Under a towed paint box, each wheel bracket is held by two screws. One of them passes up through a thin floor and needs something solid above it. That is this part's job.

Measure from the box's front end, its centreline and its underside. The floor's top is 7 mm up. The screw is 3.5 mm, stands 28 mm from the front end and 87.9 mm out, and reaches 22 mm up. With 100 N on one wheel, the bracket pries on the screw with about 55 N; kerbs add shocks.

Room: from the front rail's inner face at 12 mm to a leg bolt's head at 44 mm, which must slide past; from a handle tube at 70 mm out to the box side at 148 mm; and up to the drawer at 30 mm.

The same piece must serve left and right. We need 8,000 a year.

A plain sawn beech block, 30 x 72 x 20 mm, does this job. It stands on the floor, is glued to it over the whole underside, and is glued to the front rail as well, so the screw's pull spreads over a large area.

The 30 mm dimension ends 42 mm from the box's front, which leaves 2 mm for the leg bolt's head to pass. Across the box, 72 mm fits between the handle tube and the side with a little room at both ends. At 20 mm high it stays 3 mm under the drawer.

The screw gets 15 mm of thread in the beech. Its pilot is 2.5 mm in diameter and 16 mm deep. There are two pilots, 20.1 mm either side of the middle, so one block fits both sides of the box and the spare hole stays empty. That saves a second part number for one more drilled hole. Both pilots lie 1 mm behind the middle from front to back, so the face that goes against the rail must be marked: turned about, the block's pilots miss the screw by 2 mm.

CAD program (FreeCAD, mm):

```python
"""Wheel block, from its middle, which lies 27 mm from the box's front end, 108 mm out from its centreline
and 17 mm above its underside; x runs toward the box's rear, z up."""

import FreeCAD as App
import Part
from FreeCAD import Vector

SIDES = (-1, 1)
PILOT = {2.2: 1.6, 2.5: 1.8, 3: 2.1, 3.5: 2.5}  # by screw size
PLAY = 0.5
WALL = 12
WHEEL_AT = (17, -38)
WHEEL_Y = 112
AXLE_WASHER = 1.6
FORK_SCREWS = (11, 22)
WHEEL_BLOCK = (30, 72, 20)
WHEEL_BLOCK_Y = 108
FORK_Y = WHEEL_Y - PLAY - AXLE_WASHER
PAD_HOLE = (WHEEL_AT[0] + FORK_SCREWS[0], FORK_Y - FORK_SCREWS[1])

# drilled for either side
holes = [
    Part.makeCylinder(
        PILOT[3.5] / 2,
        16,
        Vector(PAD_HOLE[0] - WALL - WHEEL_BLOCK[0] / 2, s * (WHEEL_BLOCK_Y - PAD_HOLE[1]), -WHEEL_BLOCK[2] / 2),
    )
    for s in SIDES
]

block = Part.makeBox(*WHEEL_BLOCK, Vector(*WHEEL_BLOCK) * -0.5)
result = block.cut(holes)
Part.show(result)
```
